Four of these carry a palletizing robot above its control cabinet; we need 1,600 a year. Measure radially from the robot's vertical axis and upwards from the floor plate.

The robot's top plate rests on the leg at 1,075 mm. It has holes for M20 screws at 335 and 480 mm radius, 34 mm either side of the leg's middle, and 10 mm locating pins on the middle line at 312 and 503 mm. The floor plate has M20 threads at 590 mm radius, 114 mm either side.

The cabinet needs everything inside 430 mm radius, up to 620 mm height. Stay within 690 mm radius and 160 mm either side of the middle.

Worst load on one leg, estimated: 25 kN down or 15 kN up, with 5 kN sideways at the top. The hall is damp.

The leg must stand outside the cabinet and then lean inwards to reach the top plate. A hollow sand casting in iron gives that bent box in one piece, and 1,600 a year pays for the pattern and core.

The shank is 165 mm deep and 156 mm wide, with walls of 13 to 14 mm. Sideways load bends it most at the foot: 5,000 N × 1,075 mm over a section modulus of about 320,000 mm³ is 17 MPa. The head's screws centre on 408 mm radius and the shank on 578 mm, so the load from above bends it too: 25,000 N × 170 mm over about 330,000 mm³ is 13 MPa, and its direct pressure on 7,400 mm² adds 3 MPa. Together that is about 33 MPa, which is still low for cast iron. The inner face stays near 490 mm radius past the cabinet's top, then curves in to 285 mm.

The foot spreads to just under 300 mm, so its two 24 mm holes lie outside the shank where a key can reach the screws. The head has four M20 threads and two reamed pin holes. Openings in foot, head and inner wall hold the core and let the sand out. The mould parts along the middle, with 1.2° of draft each way. The foot's inner and outer ends, at 470 and 672 mm radius, taper by it too, because straight ends would drag in the sand. That takes up to about 2 mm off each end towards its corners. Foot and head are milled.

CAD program (CadQuery, mm):

```python
"""Leg."""

import math
import cadquery as cq

DRAFT = 1.2
STOCK = 4
BLEND = 6
DOWEL_D, DOWEL_L = 10, 20  # ISO 2338
LEG_H, LEG_W, LEG_WALL, LEG_EDGE = 1075, 156, 13, 24
# Corners of an outline are (x, y, corner radius)
LEG = [(495, 0, 0), (660, 0, 0), (660, 790, 300), (560, LEG_H + STOCK, 45), (285, LEG_H + STOCK, 0), (285, 1025, 30), (480, 800, 420)]
LEG_ROOM = [(509, 34, 12), (646, 34, 12), (646, 788, 286), (563, 1029, 20), (330, 1029, 10), (494, 806, 430)]
LEG_WINDOW_Z, LEG_WINDOW_D = 520, 60  # core holes
# The foot's ends taper from the parting line at y = 0, by the draft
FOOT_T, FOOT_SEAT, FOOT = 28, 31, [(470, 0, 0), (472, -95, 30), (560, -150, 50), (669.2, -130, 40), (672, 0, 0), (669.2, 130, 40), (560, 150, 50), (472, 95, 30)]
FOOT_SCREWS = [(590, -114), (590, 114)]
LEG_SCREWS = [(335, -34), (335, 34), (480, -34), (480, 34)]
LEG_DOWELS = [(312, 0), (503, 0)]
SCREW_D, SCREW_DRILL, SCREW_PITCH, SCREW_THREAD = 20, 17.5, 2.5, 30


def oblong(length, width, radius, x=0, y=0):
    return [(x + sx * length / 2, y + sy * width / 2, radius) for sx, sy in ((1, 1), (-1, 1), (-1, -1), (1, -1))]


def bends(corners, inset=0):
    """An outline, counter-clockwise, as its bends: (start, middle, end, radius); the radius of a hollow bend is negative."""
    count = len(corners)
    headings = []
    for k in range(count):
        (x0, y0, _), (x1, y1, _) = corners[k], corners[(k + 1) % count]
        headings.append(math.atan2(y1 - y0, x1 - x0))
    result = []
    for k, (x, y, radius) in enumerate(corners):
        turn = (headings[k] - headings[k - 1]) % math.tau
        turn -= math.tau * (turn > math.pi)
        radius = max(radius, inset) if turn > 0 else min(-radius, inset)
        outward = [(math.sin(a), -math.cos(a)) for a in (headings[k - 1] + turn * f for f in (0, 0.5, 1))]
        reach = radius / math.cos(turn / 2)
        cx, cy = x - outward[1][0] * reach, y - outward[1][1] * reach
        result.append((*((cx + u * (radius - inset), cy + v * (radius - inset)) for u, v in outward), radius - inset))
    return result


def outline(workplane, corners, inset=0):
    """The closed line of straights and arcs through corners."""
    arcs = bends(corners, inset)
    line = workplane.moveTo(*arcs[0][0])
    for k, (start, middle, end, radius) in enumerate(arcs):
        if k:
            line = line.lineTo(*start)
        if radius:
            line = line.threePointArc(middle, end)
    return line.close()


def drafted(corners, half_width):
    """An outline extruded both ways from y = 0, with draft."""
    slope = math.tan(math.radians(DRAFT))
    wires = [
        outline(cq.Workplane("XZ", origin=(0, y, 0)), corners, abs(y) * slope).val()
        for y in (-half_width, 0, half_width)
    ]
    return cq.Workplane(obj=cq.Solid.makeLoft(wires, True))


def turned(profile):
    """A solid turned about Z from its (radius, height) points."""
    return cq.Workplane("XZ").polyline(profile).close().revolve(360, (0, 0, 0), (0, 1, 0))


def milled(length, width, x, y, z):
    """The stock milled off above z."""
    return cq.Workplane("XY", origin=(x, y, z)).box(length, width, STOCK + 1, centered=(True, True, False))


# Leg body
leg = drafted(LEG, LEG_W / 2).faces("|Y").edges("not <Z").fillet(LEG_EDGE)

foot = drafted(oblong(400, FOOT_T + STOCK, 0, 570, (FOOT_T - STOCK) / 2), 160).intersect(
    outline(cq.Workplane("XY", origin=(0, 0, -10)), FOOT).extrude(60)
)
leg = leg.union(foot)

# Blend where the leg meets the top of the foot
leg = leg.edges(
    cq.selectors.BoxSelector((490, -80, FOOT_T - 3), (665, 80, FOOT_T + 1), boundingbox=True)
).fillet(BLEND)

leg = leg.union(drafted(oblong(48, 2 * (FOOT_SEAT + STOCK - 20), 6, FOOT_SCREWS[0][0], 20), 136))

# Leg room, with its core holes
room = (
    drafted(LEG_ROOM, LEG_W / 2 - LEG_WALL)
    .faces("|Y").edges().fillet(8)
    .union(cq.Workplane("XY", origin=(578, 0, -60)).circle((LEG_WINDOW_D + 20) / 2).extrude(110))
    .union(cq.Workplane("XY", origin=(408, 0, LEG_H - 60)).circle(LEG_WINDOW_D / 2).extrude(120))
    .union(cq.Workplane("YZ", origin=(430, 0, LEG_WINDOW_Z)).circle(LEG_WINDOW_D / 2).extrude(100))
)
leg = leg.cut(room)

# Milled faces: sole, top and screw seats
leg = leg.cut(milled(300, 301, 570, 0, -STOCK - 1))
leg = leg.cut(milled(380, 170, 425, 0, LEG_H))
for x, y in FOOT_SCREWS:
    leg = leg.cut(milled(140, 90, x, 1.2 * y, FOOT_SEAT))

# Foot screw holes
leg = leg.cut(cq.Workplane("XY").pushPoints(FOOT_SCREWS).circle(12).extrude(FOOT_SEAT + 1))

# Tapped holes in the top
depth = SCREW_THREAD + 3 * SCREW_PITCH
screw_hole = turned([
    (0, 0),
    (0, -depth - SCREW_DRILL / 2 / math.tan(math.radians(70))),
    (SCREW_DRILL / 2, -depth),
    (SCREW_DRILL / 2, -SCREW_THREAD),
    (SCREW_D / 2, -SCREW_THREAD),
    (SCREW_D / 2, 0),
])
for x, y in LEG_SCREWS:
    leg = leg.cut(screw_hole.translate((x, y, LEG_H)))

# Reamed dowel holes in the top
depth = DOWEL_L / 2 + 2
pilot = (DOWEL_D - 0.15) / 2
dowel_hole = turned([
    (0, 0),
    (0, -depth - pilot / math.tan(math.radians(70))),
    (pilot, -depth),
    (DOWEL_D / 2, -depth),
    (DOWEL_D / 2, 0),
])
for x, y in LEG_DOWELS:
    leg = leg.cut(dowel_hole.translate((x, y, LEG_H)))

result = leg
```
